Two straps, one from each side, close the front shell of a calf brace. Each pulls on a wire loop. Both loops must be held at the front of the shell.

- Loops: 4 mm wire, 48 mm clear inside. Their bars stand upright, 82 mm apart, and lie 14 mm behind the foremost point of the part. They must be able to swivel.
- The shell's front is nearly flat in the middle, then curves back on each side at about 46 mm radius through 21°.
- The shell has one 4 mm rivet hole on each side, 26 mm from the middle along the curve.
- Each loop pulls rearward with 355 N at every step, or with 740 N if none of the wearer's weight rests on the brace. A hard landing doubles either. The shell is a thin laminate, and the rivets should carry as little of this as possible.
- Outdoor use, with sweat. 300 a year.

Two separate tabs would put 740 N or more on a rivet in thin laminate. The two pulls oppose each other round the shin, so I join the loops with one band of webbing across the front. The pull stays in the band, and the rivets only keep it from sliding.

The webbing is 45 mm wide and 1 mm thick, 3 mm narrower than the loop's opening. The piece is about 190 mm long and hot-cut, which seals its ends. Each end goes round a loop's bar and back under the band to the middle, where the two ends almost meet. The whole front is then double and lies level on the shell.

A box of stitches, about 30 mm long on each side, carries the load of each fold. It stops short of the bar, where the fold stays open so that the loop can swivel. The 4.1 mm rivet holes go through both layers.

The part in CadQuery (millimetres):

```python
"""Loop band. Lies across the front cuff and joins both loops. Its folds are box-stitched and carry the pull; the rivets only keep it in place.

x runs across the front, y along the loops' bars and z back toward the leg. The origin is at one end of the webbing, in the under layer:
the band's middle is at x = -0.5 and its foremost face at z = -1.55."""

import math
import cadquery as cq

STRAP_WIDTH = 45
WEBBING_T = 1  # polyester, 8 kN
SEAM = 0.05  # between layers that are sewn together
WIRE_D = 4
FOLD = (WIRE_D + WEBBING_T) / 2
STITCH_PITCH = 4.7
STITCH_LENGTH = 3
STITCH_WIDTH = 0.5
STITCH_DEPTH = 0.2
STITCH_MARGIN = 2.5
BAND_LEG, BAND_BEND, BAND_MIDDLE = 23, (48, 21), 6
BAND_TAPER = 35  # degrees at which its folds close
BAND_RIVET_AT = 5.5  # from the band's bend
RIVET_HOLE = 4.1


def length(path):
    return sum(part[0] * math.radians(abs(part[1])) if isinstance(part, tuple) else part for part in path)


def along(path, run):
    """Where a strip is after `run` of its length: x along it, y across it, z toward its upper face."""
    at = cq.Location()
    for part in path:
        size = min(length([part]), max(run, 0))
        if isinstance(part, tuple):
            radius = math.copysign(*part)
            at = at * cq.Location((0, 0, radius), (0, 1, 0), -math.degrees(size / radius)) * cq.Location((0, 0, -radius))
        else:
            at = at * cq.Location((size, 0, 0))
        run -= size
    return at


def face_point(path, run, lift):
    """The point `lift` above the path after `run` of its length, as x and z."""
    x, _, z = (along(path, run) * cq.Location((0, 0, lift))).toTuple()[0]
    return x, z


def face_line(outline, path, lift, back=False):
    """Draws the line that runs `lift` above the path, to its end or back to its start."""
    spans = [(length(path[:k]), length(path[: k + 1]), isinstance(part, tuple)) for k, part in enumerate(path)]
    if back:
        spans = [(end, start, curved) for start, end, curved in reversed(spans)]
    for start, end, curved in spans:
        if curved:
            outline = outline.threePointArc(face_point(path, (start + end) / 2, lift), face_point(path, end, lift))
        else:
            outline = outline.lineTo(*face_point(path, end, lift))
    return outline


def edge_view(path, thickness):
    """The strip's section, midway between its long edges."""
    outline = cq.Workplane("XZ").moveTo(*face_point(path, 0, -thickness / 2))
    outline = face_line(outline, path, -thickness / 2)
    outline = outline.lineTo(*face_point(path, length(path), thickness / 2))
    return face_line(outline, path, thickness / 2, back=True).close()


def band_end():
    """From the middle of the band, under it, out to a loop, round that and back."""
    (radius, turn), taper = BAND_BEND, math.radians(BAND_TAPER)
    taper_r = (FOLD * (1 + math.cos(taper)) - WEBBING_T * (1 + math.sin(taper)) - SEAM) / (1 - math.cos(taper))
    flat = BAND_LEG - (taper_r + FOLD) * math.sin(taper) - WEBBING_T * math.cos(taper)
    return [BAND_MIDDLE / 2 - 0.5, (radius - WEBBING_T - SEAM, turn), flat, (taper_r, BAND_TAPER), WEBBING_T, (FOLD, -180 - BAND_TAPER), BAND_LEG, (radius, -turn)]


BAND_END = band_end()
BAND = [*BAND_END, BAND_MIDDLE, *BAND_END[::-1]]
BAND_HOLE = length(BAND_END[:-1]) - BAND_RIVET_AT
BAND_STACK = 2 * WEBBING_T + SEAM


def stitches(a, b):
    """The middles of the stitches on a seam from a to b, in the flat."""
    count = int(math.dist(a, b) / STITCH_PITCH)
    return [tuple(p + (q - p) * (k + 0.5) / count for p, q in zip(a, b)) for k in range(count)]


def box_seams(start, end):
    w = STRAP_WIDTH / 2 - STITCH_MARGIN
    corners = [(start, -w), (end, -w), (end, w), (start, w)]
    return list(zip(corners, corners[1:] + corners[:1]))


def band_seams():
    sewn = (length(BAND_END[:-1]) - BAND_END[2], length(BAND) / 2 - STITCH_MARGIN)
    return box_seams(*sewn) + box_seams(*(length(BAND) - s for s in sewn))


def stitch_places(path, seams):
    return [
        along(path, s) * cq.Location((0, w, WEBBING_T / 2), (0, 0, 1), math.degrees(math.atan2(b[1] - a[1], b[0] - a[0])))
        for a, b in seams
        for s, w in stitches(a, b)
    ]


rivet_holes = (
    cq.Workplane("XY")
    .pushPoints([along(BAND, s) for s in (BAND_HOLE, length(BAND) - BAND_HOLE)])
    .cylinder(2 * BAND_STACK, RIVET_HOLE / 2, combine=False)
)
stitching = (
    cq.Workplane("XY")
    .pushPoints(stitch_places(BAND, band_seams()))
    .box(STITCH_LENGTH, STITCH_WIDTH, 2 * STITCH_DEPTH, combine=False)
)

webbing = edge_view(BAND, WEBBING_T).extrude(STRAP_WIDTH / 2, both=True)
result = webbing.cut(rivet_holes).cut(stitching)
```
